- Seals the removable cover over a robot's electronics to the deck.
- Datum: the cover's front outer face, on the centre line, x rearward.
- Cover's outline: half-width 150 mm back to x 305, then 88 mm back to x 330.
- Cover's foot: flanges 22 mm wide along the sides, about 8 mm wide round the stepped corners, but only a 1.5 mm sheet edge at front and rear.
- Deck: flat. It begins at x -4, and ends at half-width 150 mm, and at x 307 beside the step. A hatch is cut in it from x 8 to 156, to half-width 101 mm.
- Six spacers, Ø10 and 3.5 mm high, at x 34, 134 and 234, y ±137, set the gap.
- Rain and dust; opened for every battery change.
- 25 a year.

Folded and welded sheet is never quite flat, so the seal has to follow it. Closed-cell foam 5 mm thick is squeezed to the spacers' 3.5 mm, or 30%, whatever the screws are tightened to.

It is one frame, 336 × 300 mm, with no joints to leak. The laser cuts it from sheet without a tool, which suits 25 a year.

Along the sides it is as wide as the flange, 22 mm. At front and rear only a sheet edge presses on it. There the strip is 9 mm wide and reaches 3 mm outside the cover, so the edge always lands on foam. Round the stepped corners it is 8 to 9 mm, and stops at the deck's edge. The holes for the spacers are Ø9.6, so the foam grips them and closes round the screws. It is glued to the deck and stays there when the cover comes off.

The part in CadQuery (millimetres):

```python
"""Cover gasket."""

import cadquery as cq

REAR_DECK_Z = 211
FOAM_T = 5
GASKET_SET = 3.5
COVER_Z = REAR_DECK_Z + GASKET_SET
COVER = [(-34, COVER_Z), (-34, 306), (150, 406), (227, 406), (296, 314), (296, COVER_Z)]
COVER_Y, NOTCH_X, NOTCH_Y = 150, 271, 88
COVER_FOOT, COVER_SCREW_XS, COVER_SCREW_Y = 22, (0, 100, 200), 137
SIDES = (-1, 1)

COVER_SCREWS = [(x, side * COVER_SCREW_Y) for side in SIDES for x in COVER_SCREW_XS]


def outline(inset, y):
    step, end = NOTCH_X - max(inset, -2), COVER[-1][0] - inset
    half = [(COVER[0][0] + inset, y), (step, y), (step, NOTCH_Y - inset), (end, NOTCH_Y - inset)]
    return [(u, -v) for u, v in half] + half[::-1]


def make_cover_gasket():
    """One frame of closed-cell foam under the cover. Here x = 0 lies 34 mm behind the cover's front face, and z = 0 on the deck."""
    return (
        cq.Workplane("XY")
        .polyline(outline(-3, COVER_Y)).close()
        .polyline(outline(6, COVER_Y - COVER_FOOT)).close()
        .extrude(FOAM_T)
        .edges("|Z").fillet(2)
        .faces(">Z").workplane(origin=(0, 0, FOAM_T))
        .pushPoints(COVER_SCREWS)
        .hole(9.6)
    )


result = make_cover_gasket()
```
